A toothed piece tilts a positioner's cradle through 90° and carries one of its trunnions. Angles are seen from outside with the cradle level, anticlockwise from the front.

- Pinion: module 8, 21 teeth, 20°, 80 mm wide, 500 mm from the tilt axis at 238°.
- The cradle's cheek is 25 mm thick, with 2 mm shims on its outer face. It has eight 22 mm holes on a 510 mm circle, from 186° in steps of 24°. Once aligned, the piece must keep its position.
- The shims' outer face is the datum. The fixed bearing boss starts 80 mm outside it, and the flange of the pinion's housing, which the teeth sweep past, 78 mm.
- Cradle plate: underside 55 mm above the axis, with the cheek's weld in the corner.
- Trunnion: 79.95 mm, entering 70 mm from outside.
- Torque is 28 kNm, 42 at peak, for 100,000 strokes in welding dust.
- It must hang from a crane.
- The shop can't hob above module 6. 20 a year.

The tooth force is 28 / 0.416 m = 67 kN. Over a 75 mm face that is 112 N/mm² of face times module, which for this life asks for 42CrMo4 with hardened teeth. The 75 mm also seats the trunnion fully and stays 5 mm clear of the boss and 3 mm of the flange.

Module 8 is beyond the hob, so the blank is flame-cut and the gaps are milled from both sides, the second clocked to the first. Their roots are one full curve that an 8 mm cutter can follow. The rim has 56 gaps of a 104-tooth circle.

Eight blind M20 threads take screws through the cheek, about 20 kN each from torque and weight. Two 20 mm pin holes, drilled after shimming, keep the alignment.

The straight top edge lies 3 mm under the cradle plate, and an 8 mm bevel clears the weld. Two M20 threads, 40 mm deep from the outer face, take swivel lifting eyes for the crane. Plain 25 mm holes wouldn't serve: a shackle with a pin that size opens less than 40 mm, and the piece is 75 mm thick. The eyes carry its 180 kg and must come out before the cradle goes into the frame.

CAD program (build123d, mm):

```python
"""Sector."""

import math
from build123d import *

LEAD = 1  # lead-in on bores, spigots and shaft ends
PITCH = {4: 0.7, 5: 0.8, 6: 1, 8: 1.25, 10: 1.5, 12: 1.75, 16: 2, 20: 2.5}  # ISO coarse threads
CORE = {4: 3.3, 5: 4.2, 6: 5, 8: 6.8, 10: 8.5, 12: 10.2, 16: 14, 20: 17.5}
RUN_OUT = 3  # pitches of drilled hole under a blind thread


def polar(radius, angle):
    return radius * math.cos(math.radians(angle)), radius * math.sin(math.radians(angle))


def turned_by(point, angle):
    c, s = polar(1, angle)
    return point[0] * c - point[1] * s, point[0] * s + point[1] * c


SEAT_D = 80
TILT_MODULE = 8
SECTOR_TEETH = 104
SECTOR_GAPS = 56
TILT_BACKLASH, SECTOR_FOOT_R = 0.5, 408.8  # full-radius roots for an 8 mm cutter
SECTOR_T, SECTOR_R = 75, TILT_MODULE * (SECTOR_TEETH / 2 + 1)
SECTOR_GAP_ANGLES = [270 + (k - (SECTOR_GAPS - 1) / 2) * 360 / SECTOR_TEETH for k in range(SECTOR_GAPS)]
PLATE_UNDER = 55
SECTOR_DROP = 3
SECTOR_BEVEL = 8
SECTOR_SCREW, SECTOR_THREAD, SECTOR_CIRCLE, SECTOR_SCREW_ANGLES = 20, 39, 510, range(186, 355, 24)
SECTOR_HOLES = [polar(SECTOR_CIRCLE / 2, angle) for angle in SECTOR_SCREW_ANGLES]
SECTOR_DOWEL, DOWEL_DEPTH, SECTOR_DOWELS = 20, 32, [(-195, -25), (195, -25)]  # spring pins, drilled through the cheek once the sector is shimmed true
LIFTING_EYE, LIFTING_THREAD, LIFTING_HOLES = 20, 40, [(-360, 0), (-200, -295)]  # for swivel lifting eyes, as shackles don't span the thickness


def outline(points):
    """A closed outline; an entry of two points is an arc through the first to the second."""
    here, legs = points[0], []
    for entry in points[1:]:
        is_arc = isinstance(entry[0], tuple)
        legs.append(Edge.make_three_point_arc(here, *entry) if is_arc else Edge.make_line(here, entry))
        here = entry[1] if is_arc else entry
    with BuildSketch() as sketch:
        with BuildLine():
            add(legs)
            if math.dist(here, points[0]) > 1e-6:
                Line(here, points[0])
        make_face()
    return sketch.sketch


def on_face(points, z, flip=False):
    return Locations(*[Location((x, y, z), (180 if flip else 0, 0, 0)) for x, y in points])


def tapped_hole(size, depth):
    Hole(size / 2, depth)
    Hole(CORE[size] / 2, depth + RUN_OUT * PITCH[size])


def rims(part, radius, z):
    return [e for e in part.edges().filter_by(GeomType.CIRCLE) if abs(e.radius - radius) < 0.01 and abs(e.arc_center.Z - z) < 0.01]


def tooth_gap(module, teeth, backlash, at, foot=None, shift=0):
    """An involute gap of 20 degrees, from tip to tip. With a foot radius its root is one full fillet, else as hobbed."""
    pressure = math.radians(20)
    base, tip, root = module * teeth / 2 * math.cos(pressure), module * (teeth / 2 + 1 + shift), module * (teeth / 2 - 1.25 + shift)
    half = (math.pi / 2 - 2 * shift * math.tan(pressure) + backlash / module) / teeth - math.tan(pressure) + pressure
    low, high = (math.sqrt(max(r / base, 1) ** 2 - 1) for r in (root if foot is None else foot, tip))
    rolls = [math.sqrt(low ** 2 + (high ** 2 - low ** 2) * f) for f in (0, 0.12, 0.36, 0.68, 1)]
    flank = [(base * math.hypot(1, t), math.degrees(half + t - math.atan(t))) for t in rolls]
    left, right = ([polar(r, at + side * a) for r, a in flank] for side in (-1, 1))
    if foot is not None:
        bottom = [(polar(base / math.cos(half + low) - base * (math.tan(half + low) - low), at), right[0])]
    elif base > root:
        corner = 0.4 * module
        arcs = [turned_by((root + corner - polar(corner, a)[0], side * (module / 6 + polar(corner, a)[1])), at) for side in (-1, 1) for a in (0, 40, 75)[::side]]
        bottom = [arcs[0], (arcs[1], arcs[2]), arcs[3], (arcs[4], arcs[5]), right[0]]
    else:
        bottom = [right[0]]
    return [left[4], (left[3], left[2]), (left[1], left[0]), *bottom, (right[1], right[2]), (right[3], right[4])]


def toothed_rim(module, teeth, backlash, angles, foot=None, shift=0):
    """Gaps at the given angles, and the tooth tips between them."""
    points = []
    for at in angles:
        first, *rest = tooth_gap(module, teeth, backlash, at, foot, shift)
        points += [(polar(module * (teeth / 2 + 1 + shift), at - 180 / teeth), first) if points else first, *rest]
    return points


SECTOR_TOP = PLATE_UNDER - SECTOR_DROP
SECTOR_CORNER = math.degrees(math.asin(SECTOR_TOP / SECTOR_R))


def sector_sketch():
    rim = toothed_rim(TILT_MODULE, SECTOR_TEETH, TILT_BACKLASH, SECTOR_GAP_ANGLES, SECTOR_FOOT_R)
    return outline([polar(SECTOR_R, 180 - SECTOR_CORNER), (polar(SECTOR_R, 180.25 - SECTOR_CORNER), rim[0]), *rim[1:], (polar(SECTOR_R, SECTOR_CORNER - 0.25), polar(SECTOR_R, SECTOR_CORNER))])


with BuildPart() as part:
    extrude(sector_sketch(), SECTOR_T)
    extrude(Plane.YZ * outline([(SECTOR_TOP - SECTOR_BEVEL, 0), (SECTOR_TOP, 0), (SECTOR_TOP, SECTOR_BEVEL)]), SECTOR_R, both=True, mode=Mode.SUBTRACT)
    Hole(SEAT_D / 2)
    chamfer(rims(part, SEAT_D / 2, SECTOR_T), LEAD)
    with on_face(SECTOR_HOLES, 0, flip=True):
        tapped_hole(SECTOR_SCREW, SECTOR_THREAD)
    with on_face(SECTOR_DOWELS, 0, flip=True):
        Hole(SECTOR_DOWEL / 2, DOWEL_DEPTH)
    with on_face(LIFTING_HOLES, SECTOR_T):
        tapped_hole(LIFTING_EYE, LIFTING_THREAD)

result = part.part
```
